A servo motor has to be joined to a planetary reducer in a robot's shoulder, with its shaft in the reducer's clamp hub. We need 900 a year. Heights run from the reducer's end face toward the motor.

- Reducer: 70 mm recess, 9 mm deep; four M5 threads on an 86 mm circle, at 0, 90, 180 and 270 degrees.
- Clamp hub: 44 mm across, from 9 to 24 mm; its bore ends at -6 mm. Its M5 clamp screw lies at 17 mm, 14.5 mm to the +x side of the axis, and is tightened from -y.
- Motor: 80 mm square, 4.7 kg, 192 mm long, axis level. Pilot 70 mm, 3 mm long; shaft 35 mm long; M6 screws on a 90 mm circle, at 45 degrees to the reducer's.
- Torque up to 11 N m.
- Grease must stay in the reducer.
- Room: 120 mm across.

The shaft sets the length. It is 35 mm long and the hub's bore ends 6 mm below the reducer's face, so a 30 mm body leaves 1 mm under the shaft's end.

Nearly everything here is round and must be concentric, so the part is turned from 6061 bar, then drilled. A 69.96 mm spigot, 8 mm long, centres it in the reducer; a 70 mm recess, 4 mm deep, takes the motor's pilot. The groove in the spigot leaves 1.6 mm for a 2 mm O-ring, a squeeze of 20%.

The two screw circles almost coincide, so they are 45 degrees apart. The reducer's screws sit in 14 mm deep counterbores, below the motor's flange. M6 threads between them hold the motor.

The 54 mm bore clears the hub by 5 mm all round. A 10 mm cross hole leads a key to the clamp screw. It opens downward and the O-ring doesn't seal it, so once the screw is tight a nitrile rubber pull plug for a 10 mm hole must shut it, to keep the grease in.

The model, in CadQuery:

```python
"""Motor adapter. Between reducer and motor; z = 0 lies on the reducer."""

import math
import cadquery as cq

SPIGOT_PLAY = 0.04
REDUCER_RECESS = 70
ADAPTER_D, ADAPTER_L, ADAPTER_BORE, ADAPTER_PCD, ADAPTER_SPIGOT, ADAPTER_SINK = 104, 30, 54, 86, 8, 14
GROOVE_D, GROOVE_W, GROOVE_AT = 66.8, 2.65, -4  # for an O-ring 66 x 2
CLAMP_AT = 17
CLAMP_OFFSET = 14.5
CLAMP_ACCESS = 10
MOTOR_RECESS = 4
MOTOR_PILOT = 70
MOTOR_PCD = 90
PITCH = {3: 0.5, 4: 0.7, 5: 0.8, 6: 1, 10: 1.5, 14: 2}
CLEAR = {3: 3.4, 4: 4.5, 5: 5.5, 6: 6.6}


def polar(radius, angle):
    return radius * math.cos(math.radians(angle)), radius * math.sin(math.radians(angle))


def ring(pcd, count, start=0):
    return [polar(pcd / 2, start + k * 360 / count) for k in range(count)]


ADAPTER_SCREWS = ring(ADAPTER_PCD, 4)


def turned(*points):
    """A solid of revolution about z from (radius, z) corners."""
    return cq.Workplane("XZ").polyline(points).close().revolve(360, (0, 0, 0), (0, 1, 0))


def tapped(d, depth):
    """The room of a tapped hole: the thread, and the core hole beyond it."""
    core, end = (d - PITCH[d]) / 2, depth + 3 * PITCH[d]
    return turned((0, 0), (d / 2, 0), (d / 2, -depth), (core, -depth), (core, -end), (0, -end - core * math.tan(math.radians(20))))


r, bore, spigot, pilot = ADAPTER_D / 2, ADAPTER_BORE / 2, (REDUCER_RECESS - SPIGOT_PLAY) / 2, MOTOR_PILOT / 2
near, far = GROOVE_AT - GROOVE_W / 2, GROOVE_AT + GROOVE_W / 2
adapter = (
    turned((bore, -ADAPTER_SPIGOT), (spigot - 0.5, -ADAPTER_SPIGOT), (spigot, 1 - ADAPTER_SPIGOT), (spigot, near), (GROOVE_D / 2, near), (GROOVE_D / 2, far), (spigot, far), (spigot, 0),
           (r - 0.5, 0), (r, 0.5), (r, ADAPTER_L - 0.5), (r - 0.5, ADAPTER_L), (pilot + 0.5, ADAPTER_L), (pilot, ADAPTER_L - 0.5), (pilot, ADAPTER_L - MOTOR_RECESS), (bore, ADAPTER_L - MOTOR_RECESS))
    .faces(">Z").workplane(origin=(0, 0, ADAPTER_L))
    .pushPoints(ADAPTER_SCREWS)
    .cboreHole(CLEAR[5], 10, ADAPTER_SINK)
)
for x, y in ring(MOTOR_PCD, 4, 45):
    adapter = adapter.cut(tapped(6, 14).translate((x, y, ADAPTER_L)))

clamp_access = cq.Workplane("XZ").center(CLAMP_OFFSET, CLAMP_AT).circle(CLAMP_ACCESS / 2).extrude(r)

result = adapter.cut(clamp_access)
```
